Inside a hand vacuum pump, this part closes the inner end of an acetal sleeve, guides the piston rod and takes both end stops. The datum is the sleeve's end face, where its bore is 25.5 mm and widens toward the face by 0.6° a side; its outside is 27.7 mm, in a 28 mm honed barrel. On the sleeve's side, a spring of 16 mm outside diameter and 1.5 mm wire presses at the datum with up to 59 N. The plunger's skirt, 24 mm outside and 18 mm inside with a 0.5 mm outer chamfer, must stop 2 mm from the datum under a thumb push of 250 N. On the other side, a 13 mm piston hub stops 3 mm from the datum. The 7 mm rod slides 31 mm, and air must pass through freely. 20,000 a year.

Acetal slides well on the rod and can be welded to the acetal sleeve, so the washer is injection moulded and joined by ultrasonic welding.

A flange 3 mm thick and 27.6 mm across covers the sleeve's end. A rim 2 mm high stands in the sleeve's bore. It carries the weld, and its top stops the plunger. The skirt bears on it over about 52 mm², so 250 N gives 4.8 MPa.

The model shows the washer as moulded. A rim that only matched the sleeve's bore would have no stock to melt, and the weld wouldn't hold. So the rim has a band 26.1 mm across, which is 0.3 mm a side over the sleeve's bore, up to 1.1 mm from the datum. From there a 45° slope leads to a pilot 25.3 mm across, which takes up the rim's last 0.5 mm.

The sleeve's edge first meets the slope 1.4 mm from the datum, so the washer sinks 1.4 mm in the weld, and about 31 mm³ melts. Around the band, a rebate 0.6 mm deep in the flange has room for 36 mm³. At 0.4 mm it would hold only 24 mm³, and the rest could swell out towards the honed barrel. No face stops the washer at the datum, so the welding machine is set to stop at this depth. A split nest backs the sleeve's wall, which is only 1.1 mm thick there and would otherwise spread over the band.

The rod runs in a 7.25 mm hole, which widens to 7.5 mm at the boss's end for draft. A boss 10 mm long makes this guide 13 mm long in all, and at 12.5 mm across it also centres the spring, whose inside is 13 mm.

Three 2 mm vents sit at a radius of 9.5 mm, between spring and rim. The piston's hub doesn't reach them, so air still passes at the outer stop.

The moulding gate leaves a stub on the flange's edge. A flat 0.7 mm deep there keeps the stub off the honed barrel.

The model, in CadQuery:

```python
"""Guide washer. The sleeve's floor, as moulded, with stock on the rim for the weld; it seats the spring and guides the rod.
z = 0 is the face that stops the piston's hub; the datum, the sleeve's end face once welded, is at z = 3, and the boss points to +z."""

from math import radians, tan
import cadquery as cq

LOW_SLOPE = tan(radians(0.6))
UPRIGHT_X = 51
TUBE_L = 110
STROKE, DEAD = 31, 1
COLLAR_T = 2
SLEEVE_BORE = 24.3
LAND_L = 5
VENTS, VENT_D, VENT_R = 3, 2, 9.5
GUIDE_D, WASHER_T, ROD_PLAY = 27.6, 3, 0.25
GATE_FLAT = 0.7  # a flat on the washer's flange keeps the gate's stub off the honed bore
STOP_BORE, STOP_H, BOSS_D, BOSS_L = 21.5, 2, 12.5, 10  # the washer's rim stops the plunger, its boss centres the spring
SHEAR_STOCK, PILOT_L, PILOT_PLAY, FLASH_TRAP = 0.3, 0.5, 0.1, 0.6  # the rim's shear joint: stock and play are a side, and it sinks 1.4 in the weld
PISTON_L = 16
ROD_D = 7
PISTON_X = -UPRIGHT_X + DEAD + STROKE
WASHER_X = PISTON_X + PISTON_L
SLEEVE_X = WASHER_X + WASHER_T
SLEEVE_L = TUBE_L - UPRIGHT_X + COLLAR_T - SLEEVE_X
SLEEVE_END_R = SLEEVE_BORE / 2 + LOW_SLOPE * (SLEEVE_L - LAND_L)

bore, rim, top = (ROD_D + ROD_PLAY) / 2, WASHER_T + STOP_H, WASHER_T + BOSS_L
floor = WASHER_T - FLASH_TRAP  # of the rebate that takes the melt
band, pilot = SLEEVE_END_R + SHEAR_STOCK, SLEEVE_END_R - PILOT_PLAY  # the band melts in, the pilot leads the rim into the sleeve
washer = (
    cq.Workplane("XZ")
    .polyline([
        (bore, 0), (GUIDE_D / 2, 0), (GUIDE_D / 2, floor), (band, floor),
        (band, rim - PILOT_L - (band - pilot)), (pilot, rim - PILOT_L), (pilot, rim),
        (STOP_BORE / 2, rim), (STOP_BORE / 2, WASHER_T), (BOSS_D / 2, WASHER_T), (BOSS_D / 2 - 0.5, top), (bore + LOW_SLOPE * top, top),
    ])
    .close()
    .revolve(360, (0, 0, 0), (0, 1, 0))
)
vents = cq.Workplane("XY").polarArray(VENT_R, 0, 360, VENTS).circle(VENT_D / 2).extrude(top)
flat = (
    cq.Workplane("XZ", origin=(0, -(GUIDE_D / 2 - GATE_FLAT), 0))
    .rect(2 * GUIDE_D, 4 * top)
    .extrude(GUIDE_D)
)

result = washer.cut(vents).cut(flat)
```
